The outgoing port of our solar branch connector needs its housing, 200,000 a year. It latches into a standard PV receptacle and must stay watertight outdoors at up to 85 °C, under an 80 N pull.

Take the shoulder that meets the receptacle as zero, forward positive. The receptacle has a 9.7 mm mouth 5 deep, then an 8.1 bore to 23, and a 4 mm pin on the axis. Above and below are slots 7 wide, 5.6 to 7.0 from the axis, their roofs rising to 7.7 at the mouth, under bridges that end at 6.0 with open notches behind, to 11.0. The bridges' backs lean 20° away from the hooks, so that only their inner edges bear. The standard nose is 8.0 mm, 22.5 long, with a 9.2 step for the first 4.5.

Inside goes a 5.5 mm copper socket that ends at +19.5, with a loose spring ring in its mouth that must not escape. Its root is 5.8 to 6.06 mm and its shoulder is at -24. A PC body is moulded on from -14 back; its steel shuts on a 12 mm round at -12 to -14. Two moving cores at most per tool.

Arms, nose and seal have to come out of one tool with two moving cores, so I injection mould it in black PC V0: halves parting sideways form the outside, and two cores meet inside the nose.

The slot is 1.4 mm high and must pass hook and neck together, so each is 0.65 mm, with 0.1 mm left over. The arms taper from 1.15 mm at the root to 0.65 at the neck, which spreads the bending; I estimate 2.2% strain. The hooks stand 0.3 mm behind the bridges and are undercut 15°, so a pull draws them in.

A 7.7 mm groove in the step holds a 7.5 x 1.3 mm O-ring, squeezed 22% in the mouth. The bore tapers to 5.56 mm, so the socket backs the thin nose. A lip with a 4.2 mm opening admits the pin and shuts the spring ring in. The tail's rib and flats lock it in the body, and three thin ribs melt into it.

The model, in CadQuery:

```python
"""Plug housing."""

from math import radians, tan
import cadquery as cq

LENGTH = 104
DRAFT, CORE_DRAFT = 1, 0.55
PORT_R, WAIST_R = 9, 6.6  # within the standard connector's 18.8 mm body
FLANGE = 1.7
RIB_W, SLEEVE_BLEND = 9.5, 1.5
POCKET_Z, POCKET_H, POCKET_CORNER = 5.6, 2.3, 0.5
POCKET_WEB, LINER_R = 1.6, 5.5  # walls behind the pockets
TAIL_L, NECK_R, TAIL_GROOVE_R, STEM_R, TAIL_FLATS = 12, 6, 5, 4.5, 11  # keyed tail; its seam with the body is over 15 long
MELT_RIBS, MELT_RIB_H = (8.3, 9.7, 11.1), 0.6  # their thin crests fuse with the body and seal that seam
SEAT_R, SEAT_L = 3, 2.5  # the contact plugs this seat against the melt
SLEEVE_R = 6
BRIDGE_L = 6
RIB_EDGE = 7.4
CATCH_Z = 7
NOSE_R, NOSE_L, STEP_R, STEP_L = 4, 22.5, 4.6, 4.5
NOSE_TIP_R, ENTRY_R, ENTRY_CHAMFER = 3.93, 2.1, 0.7
NOSE_BORE_R = 2.78  # the bore tapers onto the socket, which backs the nose and the ring's groove
RING_X = 2.7
GROOVE_R, GROOVE_W, GROOVE_CORNER = 3.85, 1.8, 0.3  # the ring is squeezed 22% in a PV male mouth
PLUG_L, PLUG_WAIST, WAIST_STEP, PLUG_POCKET = 12, (-6, -2.8), 0.3, (-7.7, -1.8)
ARM_L, ARM_W, ARM_T, NECK_T, ARM_FLARE = 10.2, 6.4, 1.15, 0.65, 0.2
TIP_Z = (6.7, 7.2)  # the arm's tip is blunt so that it fills, and clears the slot's floor
HOOK_X, HOOK_L, HOOK_H = BRIDGE_L + 0.3, 1.8, 0.65  # the hook stands close behind the mating bridge
UNDERCUT = 15  # a pull draws the hook further behind its bridge
LIP_L = 3  # finger-safe; a socket that lay deeper in the nose would lose its overlap with a PV male pin


def turned(*points):
    """Revolve a half section about the x axis."""
    return cq.Workplane("XY").polyline(points).close().revolve(360, (0, 0, 0), (1, 0, 0))


def ribs(length):
    """Both ribs of a housing, back from x = 0: flat sides, arched top and bottom."""
    w, edge = RIB_W / 2, (PORT_R**2 - RIB_W**2 / 4) ** 0.5
    return (
        cq.Workplane("YZ")
        .moveTo(w, edge)
        .threePointArc((0, PORT_R), (-w, edge))
        .lineTo(-w, -edge)
        .threePointArc((0, -PORT_R), (w, -edge))
        .close()
        .extrude(-length)
    )


def sleeve(length):
    """The round sleeve, blended into the ribs' flat sides."""
    return (
        cq.Workplane("YZ")
        .circle(SLEEVE_R)
        .extrude(-length)
        .union(cq.Workplane("YZ").rect(RIB_W, 2 * RIB_EDGE - 1).extrude(-length))
        .edges("|X")
        .edges(cq.selectors.BoxSelector((-length, -5, -SLEEVE_R), (0, 5, SLEEVE_R)))
        .fillet(SLEEVE_BLEND)
    )


def tail():
    """From the back of a housing's flange: neck, groove, locking rib with two flats against turning, and stem with melt ribs."""
    melt_ribs = [(x + dx, STEM_R + h) for x in MELT_RIBS
                 for dx, h in ((-0.35, 0), (-0.1, MELT_RIB_H), (0.1, MELT_RIB_H), (0.35, 0))]
    body = turned((0, 0), (0, NECK_R), (3.4, NECK_R), (3.6, TAIL_GROOVE_R), (5.2, TAIL_GROOVE_R), (5.4, NECK_R),
                  (6.8, NECK_R), (7.2, STEM_R), *melt_ribs, (TAIL_L, STEM_R), (TAIL_L, 0))
    flats = (
        cq.Workplane("XY")
        .pushPoints([(6.5, s * (TAIL_FLATS / 2 + 1)) for s in (1, -1)])
        .box(4, 2, 2 * NECK_R)
    )
    return body.cut(flats)


def flange(x, way, length=FLANGE):
    """Half section of a flange or collar whose drafted face lies at x and looks along way."""
    return [(x - way * back, r) for back, r in ((length, PORT_R), (0.4, PORT_R), (0.15, PORT_R - 0.25), (0, NECK_R), (0, 0))]


def pockets(start, end):
    """Four pockets that core the ribs out from both sides, down to the wall round the bore."""
    section = cq.Sketch().rect(end - start, POCKET_H).vertices().fillet(POCKET_CORNER)
    return (
        cq.Workplane("XZ", origin=((start + end) / 2, -POCKET_WEB / 2, POCKET_Z))
        .placeSketch(section)
        .extrude(PORT_R, taper=-DRAFT)
        .cut(cq.Workplane("YZ").circle(LINER_R).extrude(LENGTH / 2, both=True))
        .mirror("XZ", (0, 0, 0), union=True)
        .mirror("XY", (0, 0, 0), union=True)
    )


end, lip = -PLUG_L - TAIL_L, NOSE_L - LIP_L + 0.3
back, front = RING_X - GROOVE_W / 2, RING_X + GROOVE_W / 2
plug = (
    turned((0, 0), (0, SLEEVE_R), (-1.2, SLEEVE_R), *[(x, WAIST_R) for x in PLUG_WAIST[::-1]],
           (PLUG_WAIST[0] - WAIST_STEP, WAIST_R - WAIST_STEP), *flange(-PLUG_L, -1))
    .union(tail().rotate((0, 0, 0), (0, 0, 1), 180).translate((-PLUG_L, 0, 0)))
    .union(ribs(PLUG_L - FLANGE))
    .union(sleeve(-PLUG_WAIST[1]))
    .cut(pockets(*PLUG_POCKET))
)

# Nose, with the ring's groove in its step
nose = (
    turned((0, 0), (0, STEP_R), (back - 0.05, STEP_R), (back, GROOVE_R), (front, GROOVE_R),
           (front + 0.05, STEP_R), (STEP_L - 0.3, STEP_R), (STEP_L, STEP_R - 0.3), (STEP_L, NOSE_R),
           (NOSE_L, NOSE_TIP_R), (NOSE_L, 0))
    .edges(cq.selectors.RadiusNthSelector(0))
    .fillet(GROOVE_CORNER)
    .edges(">X")
    .fillet(0.5)
)
plug = plug.union(nose)

# Two tapered latch arms, their backs level with the mating bridges: flared root, undercut hook, crest and lead-in ramp
under, crest = CATCH_Z - ARM_T, CATCH_Z + HOOK_H
arm = [(-0.5, under - 2 * ARM_FLARE), (0.5, under), (HOOK_X, CATCH_Z - NECK_T), *[(ARM_L, z) for z in TIP_Z],
       (HOOK_X + HOOK_L, crest), (HOOK_X - HOOK_H * tan(radians(UNDERCUT)), crest), (HOOK_X, CATCH_Z),
       (0.5, CATCH_Z), (-0.5, CATCH_Z + 2 * ARM_FLARE)]
middle = cq.Wire.makePolygon([cq.Vector(x, 0, z) for x, z in arm], close=True)
side = middle.offset2D(-ARM_W / 2 * tan(radians(CORE_DRAFT)), "intersection")[0].translate(cq.Vector(0, ARM_W / 2, 0))
arms = (
    cq.Workplane(obj=cq.Solid.makeLoft([middle, side], True))
    .mirror("XZ", (0, 0, 0), union=True)
    .mirror("XY", (0, 0, 0), union=True)
)
plug = plug.union(arms)

# Pin entry, whose lip shuts the band in; room for the socket, and seat
plug = plug.cut(
    turned((NOSE_L, 0), (NOSE_L, ENTRY_R + ENTRY_CHAMFER), (NOSE_L - ENTRY_CHAMFER, ENTRY_R), (lip, ENTRY_R),
           (lip, NOSE_BORE_R), (end + SEAT_L, SEAT_R), (end, SEAT_R), (end, 0))
)

result = plug
```
